This housing joins a frameless motor to the gear housing of a robot joint and keeps rotor, stator and gear in line. Heights count from the gear housing's end face, toward the motor. The gear housing has a 70.04 mm bore, in which a gear ring's face stands at −14 mm and must not be touched, and four M3 threads on an 85 mm circle. A bearing of 37 mm outside diameter lies from −11 to −4. The stator, 68 mm across, lies from 2 to 17, and its windings, 63.6 mm across, run 4.5 mm past both ends. At 27 a cover 79 mm across closes the motor, with a 68.56 mm pilot and four M2 screws on a 73.6 mm circle, in line with the M3 threads. The motor's peak torque is 1.6 N·m. Everything must pass through a 100 mm opening. Yearly need: 8,000.

Rotor and stator run with a small air gap, so what counts is that the bearing, stator and cover seats share one axis. I let all three open toward the cover, and they are bored in one chucking. The piece is turned from 6061-T6.

A 70 mm spigot centres it in the gear housing and ends at −13.8, 0.2 mm short of the gear ring. The bearing rests on a lip with a 34 mm opening. The stator is bonded into a 68.04 mm bore against a 1.2 mm ledge; above it the bore opens to 68.6 mm, so the stator slides freely until its last 15 mm.

Outside, a 91 mm flange, 3 mm thick, takes the M3 screws. The wall behind it is 3 mm thick and widens to 79 mm at the cover, where the M2 threads need metal. The M3 heads still pass that rim by 0.25 mm.

CAD program (build123d, mm):

```python
"""Large motor housing. Its z axis runs toward the motor, and the gear housing's end face, the brief's zero, lies at z = 40."""

import math
from types import SimpleNamespace
from build123d import *

PITCH = {2: 0.4, 2.5: 0.45, 3: 0.5, 4: 0.7, 6: 1, 8: 1, 16: 1.5, 20: 1.5}
CLEAR = {2: 2.4, 2.5: 2.9, 3: 3.4, 4: 4.5, 6: 6.6}
DRILL_POINT = math.tan(math.radians(31))
SLIP = 0.02
LEAD = 0.4
FLOAT = 0.2  # gap at a face that must not touch, so that its neighbour takes the load
LARGE = SimpleNamespace(  # axes 1 to 4
    name="Large", rim=50, root=46.5, rim_half=7, spacing=33, seam=12, ratio=120,
    main=(32, 40), nose=-12, thread=31, seal=(22.5, 26), waist=(40, 14), ring_top=(40.7, 13), ring_screws=(2.5, 43.2),
    spline=35, spline_z=(14, 26), cup=25.4, boss=(10.5, 17.5), cup_screws=(4, 14), wave=11.5, wave_z=(17, 25),
    floor=(-50, -44), tube=(7.5, 8.5), bore=9, flank=49, runout=7.938 / 2, spline_dowel=(4, 12), spline_circle=31,
    clutch=(12.5, 15.5), disc=(12.75, 19.8, 0.5), disc_free=1.3, disc_fitted=0.7, discs=2,
    front_bearing=(12.5, 14.4, 18.5, 7), front_z=29, back_bearing=(10, 11.9, 16, 7),
    stator=(18.2, 34), stack=(42, 57), winding=4.5, rotor=12, wheel_seat=11, wheel=27, post=28, pin=24.5,
    motor_wall=37, motor_flange=45.5, motor_screws=(3, 42.5), motor_top=67, cover=39.5, cover_screws=(2, 36.8), mouth=34.3,
)
SMALL = SimpleNamespace(  # axes 5 to 7
    name="Small", rim=38, root=35.5, rim_half=6, spacing=25, seam=9, ratio=100,
    main=(22.5, 30.5), nose=-9.5, thread=22, seal=(13, 17), waist=(28.5, 8.5), ring_top=(30.8, 10.5), ring_screws=(2, 33),
    spline=25, spline_z=(9, 18), cup=17.8, boss=(7.5, 12.5), cup_screws=(2.5, 10), wave=8, wave_z=(11, 17),
    floor=(-16.5, -10.5), tube=(5, 6), bore=6.5, flank=37.6, runout=6.35 / 2, spline_dowel=(2.5, 6), spline_circle=21.5,
    clutch=(10, 13), disc=(10.2, 15.85, 0.4), disc_free=1.1, disc_fitted=0.6, discs=1,
    front_bearing=(8.5, 9.95, 13, 5), front_z=21, back_bearing=(7.5, 8.95, 12, 5),
    stator=(14.6, 25), stack=(33, 41), winding=3.5, rotor=9, wheel_seat=8.5, wheel=24.5, post=25, pin=22.5,
    motor_wall=34.5, motor_screws=(2.5, 31.8), motor_top=50, cover=34.5, cover_screws=(2.5, 31.8), mouth=29.3,
)


def outline(points, plane=Plane.XZ):
    """A closed sketch through the points; a third number rounds that corner."""
    with BuildSketch(plane) as sketch:
        with BuildLine():
            Polyline([point[:2] for point in points], close=True)
        make_face()
        for u, v, radius in (point for point in points if len(point) > 2):
            fillet(sketch.vertices().sort_by_distance((u, v, 0))[0], radius)
    return sketch.sketch


def broken(points):
    """A lathe profile of (radius, height); a third number is the chamfer at that corner."""
    out = []
    for before, (r, z, *edge), after in zip([points[-1], *points], points, [*points[1:], points[0]]):
        for other in (before, after) if edge else ():
            share = edge[0] / math.dist((r, z), other[:2])
            out.append((r + (other[0] - r) * share, z + (other[1] - z) * share))
        out += [] if edge else [(r, z)]
    return out


def spun(points, place=Location()):
    """The solid of a profile about the z axis of a place."""
    return Solid.revolve(outline(points).face(), 360, Axis.Z).moved(place)


def circle_of(radius, count, start=0):
    """Evenly spaced points on a circle."""
    return [polar(radius, start + 360 * k / count) for k in range(count)]


def polar(radius, degrees):
    return radius * math.cos(math.radians(degrees)), radius * math.sin(math.radians(degrees))


def holes(points, top, way, d, depth, tap=0, sink=None, ream=False, blind=False, plane=Plane.XY):
    """A pattern of like holes, entered at the height top and running up (way 1) or down (-1). tap: length of thread; sink: counterbore (across, deep)."""
    return SimpleNamespace(starts=[plane.from_local_coords((u, v, top)) for u, v in points], way=plane.z_dir * way, d=d, depth=depth, tap=tap, sink=sink, ream=ream, blind=blind)


def drill(*patterns):
    """Takes hole patterns out of the piece that is being built."""
    cutters = []
    for p in patterns:
        r = p.d / 2
        core = r - PITCH[p.d] / 2 if 0 < p.tap < p.depth else r
        mouth = [(p.sink[0] / 2, 0), (p.sink[0] / 2, p.sink[1]), (r, p.sink[1])] if p.sink else [(r, 0)]
        step = [(r, p.tap), (core, p.tap)] if core < r else []
        cutter = spun([(0, 0), *mouth, *step, (core, p.depth), (0, p.depth + p.blind * core * DRILL_POINT)])
        cutters += [cutter.moved(Plane(start, z_dir=p.way).location) for start in p.starts]
    add(cutters, mode=Mode.SUBTRACT)


def turned(profile, *patterns):
    with BuildPart() as piece:
        revolve(outline(broken(profile)), Axis.Z)
        if patterns:
            drill(*patterns)
    return piece.part


def gear_top(size):
    return size.spacing + size.rim_half


def motor_housing(size):
    (_, _, seat, wide), foot, joint, top, (low, high) = size.front_bearing, size.spline_z[1] + FLOAT, gear_top(size), size.motor_top, size.stack
    stator, web, (thread, circle) = size.stator[1] + SLIP, size.front_z + wide, size.motor_screws
    spigot = [(seat - 1.5, foot + 1), (size.spline - 4, foot + 1), (size.spline - 4, foot), (size.spline, foot, LEAD), (size.spline, joint)]
    inside = [(size.mouth, top, 0.3), (size.mouth, high), (stator, high - 0.5), (stator, low), (stator - 1.2, low), (stator - 1.2, web), (seat, web, LEAD), (seat, size.front_z), (seat - 1.5, size.front_z)]
    if size is SMALL:  # four long screws hold cover and housing together
        return [*spigot, (size.cover, joint, LEAD), (size.cover, top, LEAD), *inside], holes(circle_of(circle, 4, 45), top, -1, CLEAR[thread], top - joint)
    wall = [(size.motor_flange, joint), (size.motor_flange, joint + 3), (size.motor_wall, joint + 3), (size.motor_wall, top - 12), (size.cover, top - 9), (size.cover, top, LEAD)]
    return spigot + wall + inside, holes(circle_of(circle, 4, 45), joint + 3, -1, CLEAR[thread], 3), holes(circle_of(size.cover_screws[1], 4, 45), top, -1, 2, 7, tap=6, blind=True)


size = LARGE

result = turned(*motor_housing(size))
```
